- Locks the folding arm of a drone open; one finger must be able to release it.
- Datum: on the bolt's axis, in the middle of the arm's tongue; plus is toward the finger.
- Tongue: aluminium, 8 mm thick, with a 10 mm reamed hole. A 6 mm wide slot leads out of the hole sideways, the way the arm swings.
- Fork round it: the tongue's slot is 9.2 mm wide. A 10 mm bore comes from below and ends in a shoulder at +6 mm. From there a 5.1 mm hole leads to the floor of an 8 mm wide recess at +14 mm. The metal round the recess slopes, from about +15 to +18 mm.
- Spring: 6.2 mm outside, standing on a plug whose face is at -24.5 mm. It needs 22.5 mm of length when locked and 12 mm when pressed.
- Shear when locked: 1.4 kN at full thrust.
- Rain and fertiliser dust. 8,000 a year.

The bolt must fill the hole when locked and pass the slot when pressed, so it has two diameters. The body is 9.96 mm across and 20 mm long; the stem is 4.96 mm.

Locked, the body rests on the shoulder at +6 mm and spans the tongue. Pressed 10.5 mm, it meets the plug with its upper end at -4.5 mm, half a millimetre below the tongue. Only the stem is left there, and it passes the 6 mm slot.

A bore 6.5 mm wide and 12 mm deep houses the spring and gives it the length it needs. It thins the lower shear plane to 45 mm², where half the load makes 700 / 45 = 16 MPa.

The stem ends 13.5 mm above the recess's floor. Pressed, it still stands 3 mm above that floor, about level with the metal round it, so a fingertip can finish the stroke.

All of it is round, so I turn it from bar. Stainless 303 cuts freely; passivating helps it against the dust.

CAD program (CadQuery, mm):

```python
"""Lock bolt. Its body fills the tongue's keyhole and takes 1.4 kN at full thrust. Pressed home by a finger, it leaves only its stem there, which passes the slot"""

import cadquery as cq

LOCK_D = 10
LOCK_L = 20
LOCK_STEM = 5
LOCK_SEAT = 6
LOCK_BUTTON = 27.5
LOCK_HOLLOW = (6.5, 12)


def lock_profile():
    """From the button to the open end; origin on the shoulder."""
    r, stem, top = LOCK_D / 2 - 0.02, LOCK_STEM / 2 - 0.02, LOCK_BUTTON - LOCK_SEAT
    return [(stem - 0.6, top), (stem, top - 0.6), (stem, 0), (r - 0.3, 0), (r, -0.3), (r, 0.3 - LOCK_L), (r - 0.3, -LOCK_L)]


profile = lock_profile()
result = (
    cq.Workplane("XZ")
    .polyline([(0, profile[0][1]), *profile, (0, -LOCK_L)])
    .close()
    .revolve(360, (0, 0, 0), (0, 1, 0))
    .faces("<Z")
    .workplane()
    .hole(*LOCK_HOLLOW)
)
```
